Two insulated leads, 0.9 mm thick each, have to pass the outside of a motor's stator to a small socket in front of it, and this piece guides them and holds the socket. Take the stack's front face as datum.

The stack is 65 long and has a notch in its rim, 2.5 wide with a round bottom centred 21.1 from the motor's axis. The housing round it has a 44.91 bore, narrowing to 44 at the stack's rear end. The socket has a round seat, 2.45 across and 3 deep, whose bottom lies 25 ahead of the datum; its front face is 31 ahead. A plug is pushed onto it rearwards and has 0.2 of play each side. A brake disc of 37 mm turns inside. One per motor, 1,200 a year.

What matters is that the socket stays where the plug expects it, on the end of a long overhang. A 304 tube of 2.4 mm with a 0.2 mm wall is stiff for its size: 1 N sideways at the socket's face, 31 mm out, bends it by about 0.06 mm, well inside the plug's 0.2. The 2.0 bore takes both leads side by side, 1.8 mm together.

At 2.4 it fits the notch and the socket's seat, and its outermost side, 22.3 from the axis, stays inside the housing's bore. It clears the brake disc by 1.4.

The length is 25 + 65 = 90 mm. The rear end then meets the housing's step, but with only 0.3 mm of its rim, so the tube is also bonded in its notch against the push of plugging in. It is drawn tube cut to length, with both mouths brushed round so they don't cut the leads.

The model, in CadQuery:

```python
"""Lead tube, along its own z, which runs rearwards from the end in the socket, 25 ahead of the stack's front face.

A station (..._AT) is a distance behind the front face of the motor's flange.
"""

import cadquery as cq

FLANGE_T = 7
FRONT_SPIGOT_L = 9
SHEET_T, SHEETS = 0.5, 130
STACK_AT, STACK_L = 53.5, SHEET_T * SHEETS
STACK_END_AT = STACK_AT + STACK_L
TUBE_D = 2.4
TUBE_WALL = 0.2
BRAKE_AT = FLANGE_T + FRONT_SPIGOT_L
PLUG_FACE = 6
SOCKET_L = 9
SOCKET_SEAT_L = 3
SOCKET_END_PLAY = 0.5
SOCKET_AT = BRAKE_AT + PLUG_FACE + SOCKET_END_PLAY
TUBE_AT = SOCKET_AT + SOCKET_L - SOCKET_SEAT_L
TUBE_L = STACK_END_AT - TUBE_AT  # it ends on the housing's shoulder


tube = (
    cq.Workplane("XY")
    .circle(TUBE_D / 2)
    .circle(TUBE_D / 2 - TUBE_WALL)
    .extrude(TUBE_L)
)

result = tube
```
